Turned by a crank, this shaft raises a stuffer's piston through a toothed rack; while stuffing it is driven by a gear wheel instead. Distances run along the shaft from the rack's axis, toward the crank.

- Bushes, 16 mm bore: −29.5 to −14.5 and 68 to 83. A 1.5 mm thrust washer lies on the inner end of each.
- Rack: module 1.5, 20 degrees, about 19 mm wide at the pitch line, which lies 10.2 mm from the shaft's axis. One turn must move it at least 40 mm.
- Wheel: 16 mm bore, from 35 to 66, held by a 5 mm cross pin at 57.5.
- Crank: 13.2 mm square socket from 98 to 115, slipped on by feel.
- The shaft goes in from the end away from the crank, through a 24 mm bore, before the bush there.
- Rack force 5.7 kN in stiff meat; 8.5 kN, rarely, when blocked. Crank torque 30 N m.
- Greased, under covers; the end is exposed to washing. 4,000 a year.

The pinion decides this part. With the pitch line 10.2 mm away, 13 teeth need a profile shift of +0.3, which also avoids undercut. Fourteen would need −0.2 and be undercut. Thirteen teeth move the rack 61 mm a turn.

The pinion is cut in one piece with the shaft, from 42CrMo4, zinc plated. Its tips are 23.4 mm across and pass the 24 mm bore. Its roots, at 16.6 mm, stand above the 15.92 mm shaft, so the hob runs out freely. It spans −12.5 to 13, which leaves 0.5 mm to the washer.

A tooth sees 5,700 / (19 × 1.5 × 0.33) ≈ 610 MPa, fine for tempered steel. The blocked case gives about 900 MPa, which I cannot promise without a test.

The crank end has four flats 13 mm apart and 19 mm long. Their ends are bevelled 1 mm so that the socket finds them. A 5 mm hole crosses the shaft at 57.5 for the wheel's pin.

The model, in OpenSCAD:

```openscad
// Fast shaft.

$fn = 96;

SHAFT_D = 16;
SHAFT_END = 115;
SQUARE = 13;
SQUARE_L = 19;
MODULE = 1.5;
PINION_TEETH = 13;
SHIFT = 0.3;
BACKLASH = 0.1;
EDGE = 0.8;
SQUARE_LEAD = 1;
CENTRE_HOLE = 4;
PLAY = 0.08;
BUSH_L = 15;
RACK_PINION = [-12.5, 13];
CROSS_PIN_X = 57.5;
CROSS_PIN_D = 5;
eps = 0.01;

function polar(r, angle) = [r * cos(angle), r * sin(angle)];

function involute(angle) = tan(angle) * 180 / PI - angle;

// Length of the chords from the first point to point i.
function chords(p, i) = i == 0 ? 0 : chords(p, i - 1) + norm(p[i] - p[i - 1]);

// Divided difference of the points i to j.
function divided(t, p, i, j) =
    i == j ? p[i]
    : let (s = sign(j - i))
      (divided(t, p, i + s, j) - divided(t, p, i, j - s)) / (t[j] - t[i]);

// Slope at end point i of the cubic through it and the next three, in direction s.
function end_slope(t, p, i, s) =
    let (a = t[i] - t[i + s], b = t[i] - t[i + 2 * s])
    divided(t, p, i, i + s)
    + a * divided(t, p, i, i + 2 * s)
    + a * b * divided(t, p, i, i + 3 * s);

// Slopes that make the curvature continuous, found by relaxation.
function relax(t, p, m, rounds = 40) =
    rounds == 0 ? m
    : relax(t, p, [
        for (i = [0 : len(p) - 1])
            i == 0 || i == len(p) - 1 ? m[i]
            : let (a = t[i] - t[i - 1], b = t[i + 1] - t[i])
              (3 * (b * divided(t, p, i - 1, i) + a * divided(t, p, i, i + 1))
                  - b * m[i - 1] - a * m[i + 1]) / (2 * (a + b))
    ], rounds - 1);

// Smooth cubic curve through the points p.
function spline(p, steps = 4) =
    let (
        last = len(p) - 1,
        t = [for (i = [0 : last]) chords(p, i)],
        first_slope = end_slope(t, p, 0, 1),
        last_slope = end_slope(t, p, last, -1),
        m = relax(t, p, [for (i = [0 : last]) i == 0 ? first_slope : last_slope])
    )
    [
        for (i = [0 : last - 1], k = [0 : steps - 1])
            let (u = k / steps, v = 1 - u, h = t[i + 1] - t[i])
            p[i] * (1 + 2 * u) * v * v + m[i] * h * u * v * v
            + p[i + 1] * u * u * (3 - 2 * u) - m[i + 1] * h * u * u * v,
        p[last]
    ];

// Involute teeth of 20 degrees; the first points along x.
module gear(teeth, shift, width) {
    pressure = 20;
    pitch_r = MODULE * teeth / 2;
    base = pitch_r * cos(pressure);
    root = pitch_r + MODULE * (shift - 1.25);
    tip = pitch_r + MODULE * (shift + 1);
    half = (90 + (2 * shift * tan(pressure) - BACKLASH / MODULE) * 180 / PI) / teeth
        + involute(pressure);
    radii = [for (k = [0 : 6]) root + (tip - root) * k / 6];
    curve = spline([for (r = radii) polar(r, half - involute(acos(min(base / r, 1))))]);
    flank = [for (p = curve) [norm(p), atan2(p.y, p.x)]];
    last = len(flank) - 1;
    gap = 360 / teeth - 2 * half;

    linear_extrude(width)
        polygon([
            for (k = [0 : teeth - 1])
                let (middle = 360 * k / teeth)
                each [
                    for (f = flank) polar(f[0], middle - f[1]),
                    polar(tip, middle),
                    for (i = [last : -1 : 0]) polar(flank[i][0], middle + flank[i][1]),
                    for (i = [1 : 5]) polar(root, middle + half + gap * i / 6)
                ]
        ]);
}

// Square for the crank, its top at z = 0.
module crank_square() {
    over = 2 * eps;
    top = SQUARE - 2 * SQUARE_LEAD - 2 * over;
    hull() {
        translate([-SQUARE / 2, -SQUARE / 2, -SQUARE_L - eps])
            cube([SQUARE, SQUARE, SQUARE_L - SQUARE_LEAD + eps]);
        // lead-in on the flats
        translate([-top / 2, -top / 2, -SQUARE_L - eps])
            cube([top, top, SQUARE_L + eps + over]);
    }
}

// A shaft along z with its pinion and the square for the crank.
module shaft(start, pinion) {
    r = (SHAFT_D - PLAY) / 2;
    difference() {
        union() {
            rotate_extrude()
                polygon([
                    [0, start],
                    [r - EDGE, start],
                    [r, start + EDGE],
                    [r, SHAFT_END - EDGE],
                    [r - EDGE, SHAFT_END],
                    [0, SHAFT_END]
                ]);
            translate([0, 0, pinion[0]])
                gear(PINION_TEETH, SHIFT, pinion[1] - pinion[0]);
        }
        translate([0, 0, SHAFT_END])
            difference() {
                translate([0, 0, -SQUARE_L])
                    cylinder(r = SHAFT_D, h = SQUARE_L + eps);
                crank_square();
            }
        translate([0, 0, SHAFT_END - CENTRE_HOLE / 2])
            cylinder(r1 = 0, r2 = CENTRE_HOLE / 2 + eps, h = CENTRE_HOLE / 2 + eps);
    }
}

module cross_pin() {
    translate([0, 0, CROSS_PIN_X])
        rotate([0, 90, 0])
            cylinder(d = CROSS_PIN_D, h = 2 * SHAFT_D, center = true);
}

difference() {
    shaft(RACK_PINION[0] - BUSH_L, RACK_PINION);
    cross_pin();
}
```
